In a robot arm's spring balancer three nested coil springs push on one moving plate, which pulls a rod. The springs measure 242, 190 and 148 mm outside, with wire of 22, 17 and 13 mm, and together press with up to 27.1 kN; each must stay centred and clear of the next. The plate travels in a cast drum of 250 mm bore whose floor has a corner radius of 14 mm, and comes within 3 mm of that floor. The rod has a shoulder 40 mm across and an M30 end, which takes a self-locking nut 46 mm across flats and 32.6 high. We need 200 a year.

Because the plate nearly touches the drum's floor, the nut has to disappear inside it. A recess 76 mm across and 38 deep swallows the nut and leaves room for a socket. Above it 22 mm of metal takes the rod's pull: 27,100 / (π × 46 × 22) = 9 MPa in shear.

The spring side is a staircase. Spigots of 196, 154 and 120 mm, each 7 mm high, fit 2 mm under the three springs' inside diameters, and each step is also the seat of the next smaller spring. A hub of 108 mm runs on to 60 mm, where the rod's shoulder bears.

The rim is 246 mm across, 2 mm clear of the drum all round, and tapers to 232 at the back to pass the corner radius. All of this is round, so it is turned from a C45 billet.

The model, in build123d:

```python
"""Piston."""

import math
from typing import NamedTuple
from build123d import *

class Turned(NamedTuple):
    """A round piece along z: corners (diameter, z[, radius]) outside and inside, and the chamfer of its square edges."""
    outer: list
    inner: list = ()
    edge: float = 0.5


def steps(z, *lands):
    """Corners of a stepped diameter that starts at z; each land is (diameter, z at its end)."""
    ends = [z, *(end for _, end in lands)]
    return [corner for (d, end), start in zip(lands, ends) for corner in ((d, start), (d, end))]


X = Vector(1, 0, 0)
SPRINGS = {"Outer": (22, 242, 6), "Middle": (17, 190, 7.5), "Inner": (13, 148, 9.5)}  # wire, outside, working coils; the middle one is wound left-handed
SPRING_STEP = 7
PISTON_T = 14
PISTON_HUB = 60
SPRING_SPIGOTS = [outside - 2 * wire - 2 for wire, outside, _ in SPRINGS.values()]  # each centres one spring and is the seat of the next
PISTON = Turned([(232, 0), (246, 7), (246, PISTON_T), *steps(PISTON_T, *((d, PISTON_T + k * SPRING_STEP) for k, d in enumerate(SPRING_SPIGOTS, 1)), (108, PISTON_HUB))],
                steps(0, (76, 38), (30.1, PISTON_HUB)), 1)


def traced(corners, closed=True):
    """Lines and arcs through corners (x, y[, radius])."""
    points, runs = [Vector(c[0], c[1]) for c in corners], []
    for k, corner in enumerate(corners):
        here = points[k]
        if len(corner) < 3:
            runs.append([here])
            continue
        back, on = (points[k - 1] - here).normalized(), (points[(k + 1) % len(points)] - here).normalized()
        half = math.acos(back.dot(on)) / 2
        reach = corner[2] / math.tan(half)
        runs.append([here + back * reach, here + (back + on).normalized() * (corner[2] / math.sin(half) - corner[2]), here + on * reach])
    return linked(runs, closed)


def linked(runs, closed=True):
    """Edges through points and three-point arcs, with lines between them."""
    edges = []
    for k, run in enumerate(runs):
        if len(run) == 3:
            edges.append(Edge.make_three_point_arc(*run))
        after = runs[(k + 1) % len(runs)][0]
        if (closed or k + 1 < len(runs)) and (after - run[-1]).length > 1e-6:
            edges.append(Edge.make_line(run[-1], after))
    return edges


def upward(edges):
    face = Face(Wire(edges))
    return face if face.normal_at().Z > 0 else Face(Wire([edge.reversed() for edge in reversed(edges)]))


def outline(corners):
    return upward(traced(corners))


def chamfered(chain, edge, side):
    """A turned chain as (radius, z[, fillet]), with its square outside edges broken; side is 1 outside and -1 in a bore."""
    points = [Vector(d / 2, z) for d, z, *_ in chain]
    points = [points[0] - X * side * 99, *points, points[-1] - X * side * 99]
    corners = []
    for before, here, after, given in zip(points, points[1:], points[2:], chain):
        come, go = (here - before).normalized(), (after - here).normalized()
        if edge and here.X and len(given) < 3 and come.cross(go).Z * side > 0.9999:
            cut = min(edge, 0.45 * (here - before).length, 0.45 * (after - here).length)
            corners += [(p.X, p.Y) for p in (here - come * cut, here + go * cut)]
        else:
            corners.append((here.X, here.Y, *given[2:]))
    return corners


def half_section(piece, at=Location()):
    inner = chamfered(piece.inner, piece.edge, -1) if piece.inner else [(0, piece.outer[0][1]), (0, piece.outer[-1][1])]
    return at * (Plane.XZ * outline(chamfered(piece.outer, piece.edge, 1) + inner[::-1]))


with BuildPart() as piston:
    revolve(half_section(PISTON), Axis.Z)

result = piston.part
```
